- First-stage cylinder of an oil-sealed rotary vane vacuum pump; 3,000 a year.
- Datum, in mm: shaft axis, y up, flat front plate at z 0, flat middle plate at z 100.
- A steel rotor, 71.86 diameter and 99.92 long, turns inside. Its blades need a 90 bore centred at y −9.
- Both plates: 6 mm dowels at (±40, 62), M8 ties at (±48, −41) and (±48, 48). Joints must hold vacuum.
- Gas enters by a 20 mm hole at (22, 50), z 0, and leaves at (−24, 54), z 100.
- 5 mm ways run through at (0, 42) for oil and (−35, 34) for air.
- On top: two relief flaps, 18 × 42, under oil standing at y 81, and baffle screws, M5, at (32, 82), z 50 and 88.
- That oil comes through a trough in the middle plate, x −34 to 18, floor at y 73.5, and leaves for the shaft seals by a 6 mm hole in the front plate at (−8, 77).
- Room: x ±60, y down to −85, but clear of the front plate's M8 mounting screws. Their heads, 13 across and 8 high, stand on z 0 at (±48, −58) and (0, 87); the lower two go in from the rear, along the whole block.
- It warms by 45 K.

The rotor has 0.07 mm of clearance at the top and 0.08 mm of end play, and both must survive warming. Cast iron grows nearly as steel does. Aluminium would outgrow the rotor by 11 × 10⁻⁶ × 100 × 45 = 0.05 mm and open a leak at its ends.

The block is sand cast, then milled, bored and ground on its ends. Its underside follows the bore with about 10 mm of wall, which leaves land on both sides of the O-ring groove. The grooves, 2.5 × 1.6 mm in each end, pass round bore, ports and galleries but inside the ties, so the tie holes need no seal.

The inlet port runs 35 mm along the bore from the front, and the outlet 25 mm from the rear, on opposite sides of the rotor's sealing line.

An open trough along the top holds the oil. Two wells in it, 19 mm wide, put the flap seats at y 70, under 11 mm of oil. A 10 mm hole leads up to each from the bore.

CAD program (CadQuery, mm):

```python
"""HV stator, the first-stage cylinder. Its oil gallery carries only degassed oil, which runs by its weight from the middle plate to the shaft's bearing in the front plate."""

from math import atan2, copysign, cos, degrees, hypot, radians, tan
import cadquery as cq

M5 = (5, 0.8, 4.2)
CLEAR_M8 = 9
M5_DEPTH = 10
DOWEL_D = 6
DOWEL_DEPTH = 6.5
SQUEEZE = 0.8  # rubber as fitted, against its free thickness
CORD, GROOVE_W = 2, 2.5  # O-rings that lie in face grooves
GROOVE_DEPTH = SQUEEZE * CORD
BORE_D = 90
OFFSET = 9
BORE_AT = [(0, -OFFSET)]
HV_L = 100
STACK_W, STACK_R, STACK_LUG, STACK_SHOULDER, STACK_TOP, SAND_STOCK = 112, 55, -49, 58, 82, 2.5
TIES = [(x, y) for x in (-48, 48) for y in (-41, 48)]
DOWELS = [(-40, 62), (40, 62)]
STAGE_RING_R, STAGE_RING_TOP = 49, 64
INLET_PORT = [(22, 50), (31, 11)]
INLET_PORT_W = 20
HV_PORT_L = 35
OUTLET_PORT, OUTLET_PORT_W, OUTLET_PORT_L = [(-22, 52), (-16, 28), (-29, 20)], 16, 25
TROUGH_FROM = -34
TROUGH_TO = 18
TROUGH_FLOOR = 73.5
HV_WELLS = (25, 55)
WELL_FROM, WELL_TO, WELL_W, WELL_FLOOR, WELL_R = -33, 15, 19, 70, 5.5
EXHAUST_X, EXHAUST_D, EXHAUST_L, FLAP_SCREW_X = -18, 10, 43, 4
BAFFLE_SCREWS = [(32, z) for z in (50, 88)]
GALLERY = (0, 42)
GALLERY_D = 5
BALLAST_GALLERY = (-35, 34)


def outline(corners):
    """A closed wire from corners (x, y, radius)."""
    face = cq.Face.makeFromWires(cq.Wire.makePolygon([cq.Vector(x, y) for x, y, r in corners], close=True))
    for x, y, r in corners:
        corner = min(face.Vertices(), key=lambda v: hypot(v.X - x, v.Y - y))
        face = face.fillet2D(r, [corner])
    return face.outerWire()


def inset(corners, by):
    """The corners of a counterclockwise outline, moved inward with their rounds; outward if by is negative."""
    moved = []
    for a, b, c in zip(corners[-1:] + corners[:-1], corners, corners[1:] + corners[:1]):
        u = cq.Vector(b[0] - a[0], b[1] - a[1]).normalized()
        v = cq.Vector(c[0] - b[0], c[1] - b[1]).normalized()
        turn = u.x * v.y - u.y * v.x
        shift = (v - u) * (by / turn)
        moved.append((b[0] + shift.x, b[1] + shift.y, b[2] - by * copysign(1, turn)))
    return moved


def mirrored(corners):
    return [(-x, *rest) for x, *rest in reversed(corners)]


def track(path, width, depth):
    """What a round cutter sweeps along a path."""
    tool = cq.Workplane("XY")
    for (x0, y0), (x1, y1) in zip(path, path[1:]):
        slot = (
            cq.Workplane("XY")
            .center((x0 + x1) / 2, (y0 + y1) / 2)
            .slot2D(hypot(x1 - x0, y1 - y0) + width, width, degrees(atan2(y1 - y0, x1 - x0)))
            .extrude(depth)
        )
        tool = tool.union(slot)
    return tool


def holes(plane, points, d, depth):
    return plane.pushPoints(points).circle(d / 2).extrude(depth)


def tapped(plane, points, thread, depth):
    d, pitch, drill = thread
    return holes(plane, points, d, depth).union(holes(plane, points, drill, depth + 2 * pitch))


def flank(top):
    """The block's right side, from the lug of the lower tie screw up to its top."""
    x = STACK_W / 2
    return [(x, STACK_LUG, 8), (x, STACK_SHOULDER, 12), (x - (top - STACK_SHOULDER) * tan(radians(28)), top, 3)]


def belly(slope):
    """The lowest corner, whose round follows the bore."""
    return 0, -OFFSET - STACK_R / cos(radians(slope)), STACK_R


def stack_section(top):
    side = [(39, STACK_LUG, 6), *flank(top)]
    trough = [(TROUGH_TO, top, 2), (TROUGH_TO - 1, TROUGH_FLOOR, 3), (TROUGH_FROM + 1, TROUGH_FLOOR, 3), (TROUGH_FROM, top, 2)]
    return [belly(35), *side, *trough, *mirrored(side)]


def stage_ring():
    """The line of the O-ring in each joint: round the bore, the ports and the galleries, inside the tie screws."""
    half = [(STAGE_RING_R, -OFFSET - STAGE_RING_R, STAGE_RING_R - 0.5), (STAGE_RING_R, 24, 20), (32, STAGE_RING_TOP, 12)]
    return half + mirrored(half)


def ring_groove():
    """The groove of an O-ring that follows the stage ring."""
    ring = stage_ring()
    wires = [outline(inset(ring, by)) for by in (-GROOVE_W / 2, GROOVE_W / 2)]
    return cq.Workplane("XY").newObject(wires).toPending().extrude(GROOVE_DEPTH)


def iron_block(section, length):
    """A sand casting parted at half its length."""
    end = outline(inset(section, length / 2 * tan(radians(1)))).translate(cq.Vector(0, 0, length / 2))
    half = cq.Workplane(obj=cq.Solid.makeLoft([outline(section), end], True))
    return half.union(half.mirror("XY")).translate((0, 0, length / 2))


front = cq.Workplane("XY")
back = cq.Workplane("XY", origin=(0, 0, HV_L))
top = cq.Workplane("XZ", origin=(0, STACK_TOP, 0))
well_floor = cq.Workplane("XZ", origin=(0, WELL_FLOOR, 0))

part = iron_block(stack_section(STACK_TOP + SAND_STOCK), HV_L)
part = part.cut(top.center(0, HV_L / 2).rect(2 * STACK_W, 2 * HV_L).extrude(-10))

part = part.cut(holes(front, BORE_AT, BORE_D, HV_L))
part = part.cut(holes(front, TIES, CLEAR_M8, HV_L))
for plane, way in ((front, 1), (back, -1)):
    part = part.cut(holes(plane, DOWELS, DOWEL_D, way * DOWEL_DEPTH))
    part = part.cut(holes(plane, DOWELS, DOWEL_D - 0.2, way * (DOWEL_DEPTH + 1)))

groove = ring_groove()
part = part.cut(groove).cut(groove.translate((0, 0, HV_L - GROOVE_DEPTH)))

part = part.cut(holes(front, [GALLERY, BALLAST_GALLERY], GALLERY_D, HV_L))
part = part.cut(track(INLET_PORT, INLET_PORT_W, HV_PORT_L))
part = part.cut(track(OUTLET_PORT, OUTLET_PORT_W, OUTLET_PORT_L).translate((0, 0, HV_L - OUTLET_PORT_L)))

for z in HV_WELLS:
    well = (
        top.center((WELL_FROM + WELL_TO) / 2, z)
        .rect(WELL_TO - WELL_FROM, WELL_W)
        .extrude(STACK_TOP - WELL_FLOOR)
        .edges("|Y")
        .fillet(WELL_R)
    )
    part = part.cut(well)
    part = part.cut(holes(well_floor, [(EXHAUST_X, z)], EXHAUST_D, EXHAUST_L))
    part = part.cut(tapped(well_floor, [(FLAP_SCREW_X, z)], M5, M5_DEPTH + 1))

part = part.cut(tapped(top, BAFFLE_SCREWS, M5, M5_DEPTH + 1))

result = part
```
